A gripper on a robot must lean 35° from the tool axis. This part joins it to the robot's adapter.

Datum: the centre of the adapter's face, z outward.

- Adapter: a 12 mm spigot, 3 mm high; M6 threads at x = ±15, y = 0; a 4 mm dowel at (0, 14), standing 8 mm out.
- Gripper plate: 50 mm wide, lying on a plane that crosses the axis at z = 33 and rises 35° toward +y.
- On that plane, measured from the axis and up the slope, the plate has M6 screws at (0, −10) and (0, 12), which reach 9 mm in, and a hole at (19, 17) and a slot at (−19, −17) for 4 mm dowels, which are pressed 8 mm into this part.
- Worst load: 250 N in any direction, 148 mm out from the sloping plane and 100 mm up it from the axis.
- Position must return after a refit. Polishing dust.
- One per robot, 100 robots a year.

A solid wedge joins two faces at 35° stiffly, and is simple to mill from a 6061 block at this volume. The slope is then faced and drilled on an angle plate.

The base is 50 × 44 mm. Height runs from 19 mm at the low edge to 50 mm at the high one. Two M6 screws hold it to the adapter from above; 11 mm wide wells bring their heads down to an 11 mm floor, so the gripper plate lies flat over them.

On the slope, the load acts up to √(148² + 124²) = 193 mm from the plate's lower edge and tips it with 48 N m. The farther screw then takes about 1.2 kN, which 9 mm of M6 thread in aluminium carries easily.

Dowels in both faces give back the position after a refit. A 12 mm recess, 4 mm deep, clears the end of the spigot and centres on it.

The high side stands at y = 24, the low one at y = −20. The dowel hole at (19, 17) on the slope runs toward the high side: 9 mm down, its edge lies at y = (17 + 2) cos 35° + 9 sin 35° = 20.7 mm, and would break out of a side at 20. At 24 it keeps 3.3 mm of wall.

The adapter's dowel stands in a slot 4.04 mm wide and 6 mm long that points at the spigot. A round hole could bind, as the spigot already centres the bracket and the 14 mm between them is never exact.

The model, in CadQuery:

```python
"""Angle bracket."""

import math
import cadquery as cq

# M6 screws
BOLT_D = 6
PITCH = 1
CLEARANCE = 6.6
HEAD = 10  # ISO 4762
PLAY = 0.04  # between a dowel and the sides of its slot
DOWEL_D = 4
DOWEL_L = 16
ADAPTER_L = 45
BRACKET_ANGLE = 35
BRACKET_W = 50
BRACKET_Y0, BRACKET_Y1 = -20, 24  # the high side keeps a wall of 3.3 beside the slope's dowel hole
BRACKET_R = 2
BRACKET_H = 78 - ADAPTER_L  # up to the slope, on the spigot's axis
BRACKET_BOLT_GRIP, BRACKET_BOLT_POINTS = 11, [(-15, 0), (15, 0)]
GRIP_PLATE_BOLT_L, GRIP_PLATE_BOLT_GRIP, GRIP_PLATE_BOLT_POINTS = 16, 7, [(0, -10), (0, 12)]
BRACKET_PILOT = 12
ADAPTER_DOWEL, PLATE_DOWELS = (0, 14), [(19, 17), (-19, -17)]
# The spigot centres the bracket; the adapter's dowel only clocks it, in a blind slot that points at the spigot
ADAPTER_SLOT, ADAPTER_SLOT_DEPTH = (6, DOWEL_D + PLAY), DOWEL_L / 2 + 1

angle = math.radians(BRACKET_ANGLE)
thread_depth = math.ceil(GRIP_PLATE_BOLT_L - GRIP_PLATE_BOLT_GRIP + 1.5 * PITCH)

BRACKET_FACE = cq.Workplane("XY")
# the sloping face: z out of it, y up the slope
BRACKET_SLOPE = cq.Workplane(
    cq.Plane(origin=(0, 0, BRACKET_H), xDir=(1, 0, 0), normal=(0, -math.sin(angle), math.cos(angle)))
)

bracket = (
    cq.Workplane("YZ")
    .polyline([
        (BRACKET_Y0, 0),
        (BRACKET_Y1, 0),
        (BRACKET_Y1, BRACKET_H + BRACKET_Y1 * math.tan(angle)),
        (BRACKET_Y0, BRACKET_H + BRACKET_Y0 * math.tan(angle)),
    ])
    .close()
    .extrude(BRACKET_W / 2, both=True)
    .edges("|Z")
    .fillet(BRACKET_R)
)

bracket = bracket.copyWorkplane(BRACKET_FACE).circle(BRACKET_PILOT / 2).cutBlind(4)

# Clearance holes, and counterbores over them
bracket = (
    bracket.copyWorkplane(BRACKET_FACE)
    .pushPoints(BRACKET_BOLT_POINTS)
    .circle(CLEARANCE / 2)
    .cutBlind(BRACKET_BOLT_GRIP)
)
bracket = (
    bracket.copyWorkplane(cq.Workplane("XY", origin=(0, 0, BRACKET_BOLT_GRIP)))
    .pushPoints(BRACKET_BOLT_POINTS)
    .circle((HEAD + 1) / 2)
    .cutBlind(40)
)

bracket = (
    bracket.copyWorkplane(BRACKET_FACE)
    .pushPoints([ADAPTER_DOWEL])
    .slot2D(*ADAPTER_SLOT, 90)
    .cutBlind(ADAPTER_SLOT_DEPTH)
)

# Tapped holes under the slope, with the tap drill's run-out
bracket = (
    bracket.copyWorkplane(BRACKET_SLOPE)
    .pushPoints(GRIP_PLATE_BOLT_POINTS)
    .hole(BOLT_D, thread_depth)
)
bracket = (
    bracket.copyWorkplane(BRACKET_SLOPE)
    .pushPoints(GRIP_PLATE_BOLT_POINTS)
    .hole(BOLT_D - PITCH, thread_depth + 2 * PITCH)
)

bracket = (
    bracket.copyWorkplane(BRACKET_SLOPE)
    .pushPoints(PLATE_DOWELS)
    .hole(DOWEL_D, DOWEL_L / 2 + 1)
)

result = bracket
```
